- Distributes oil from one inlet to six hydraulic cylinders round a grapple's drum.
- Angles and radii from the drum axis.
- Six outlets face outward at 12°, 72° and so on. Each leads to a screwed socket 24 mm in diameter and 15 mm long, then to a hole in the wall.
- The inlet faces inward at 186°, for a DN16 hose; its screwed socket has a 14 mm bore.
- The drum's wall is at radius 367 mm. A tank lid and gasket of radius 310, with a flat that passes the inlet, are lowered through the middle afterwards.
- A second pipe runs 36 mm below, axis to axis. Brackets hold both at 90°, 210° and 330°.
- Pressure: up to 180 bar. Flow: 60 l/min in, 98 l/min back.
- 12 a year.

A closed hoop feeds each outlet from both sides, so its tube can be modest. I roll seamless mild steel tube, grade E235, 30 × 4 mm, to a centre-line radius of 328 mm. It rolls and welds easily.

The radius is squeezed from both sides. The hoop's inside is at 313, which lets lid and gasket pass with 3 mm to spare. The sockets outside end at 358, 9 mm short of the wall. At 30 mm, the tube also leaves 6 mm to the pipe below.

At 180 bar the bore sees 18 × (15² + 11²) / (15² − 11²) = 60 MPa. With the flow split two ways, the returning oil runs at about 2 m/s in the 22 mm bore.

Six 10 mm holes go through the outer wall and one of 14 mm through the inner. The butt weld that closes the hoop is at 45°, between two outlets and away from the brackets.

CAD program (CadQuery, mm):

```python
"""Upper ring main."""

import math
import cadquery as cq


def polar(r, angle):
    return (r * math.cos(math.radians(angle)), r * math.sin(math.radians(angle)))


TINES = 6
PITCH = 360 / TINES
MAIN_R = 328
MAIN_D = 30
MAIN_WALL = 4
BRANCH_ANGLE = 12
INLET_AT = 186  # the inlets of this pipe and the one below lie one over the other, far enough round from the valves that feed them for the bends of both hoses
MAIN_SEAM, MAIN_ARC = 45, 359.98
SOCKET_D = 24
BRANCH_BORE = 10
LINE_BORE = 14
BRANCHES = [k * PITCH + BRANCH_ANGLE for k in range(TINES)]


def radial(angle, r, z):
    """A place on the drum whose z points outward and whose x points up."""
    return cq.Plane(origin=(*polar(r, angle), z), xDir=(0, 0, 1), normal=(*polar(1, angle), 0))


INLET_SEAT = math.sqrt((MAIN_R - MAIN_D / 2) ** 2 - (SOCKET_D / 2) ** 2)  # inside the hoop a socket rests on its rim
MAIN_PORTS = [radial(a, MAIN_R + MAIN_D / 2, 0) for a in BRANCHES]
inlet = radial(INLET_AT, INLET_SEAT, 0)

seam = cq.Plane(origin=(0, 0, 0), xDir=(*polar(1, MAIN_SEAM), 0), normal=(*polar(1, MAIN_SEAM - 90), 0))
result = (
    cq.Workplane(seam)
    .moveTo(MAIN_R, 0)
    .circle(MAIN_D / 2)
    .moveTo(MAIN_R, 0)
    .circle(MAIN_D / 2 - MAIN_WALL)
    .revolve(MAIN_ARC, (0, 0, 0), (0, 1, 0))
)
for ports, bore in ((MAIN_PORTS, BRANCH_BORE), ([inlet], LINE_BORE)):
    for port in ports:
        result = result.cut(cq.Workplane(port).cylinder(MAIN_D, bore / 2))
```
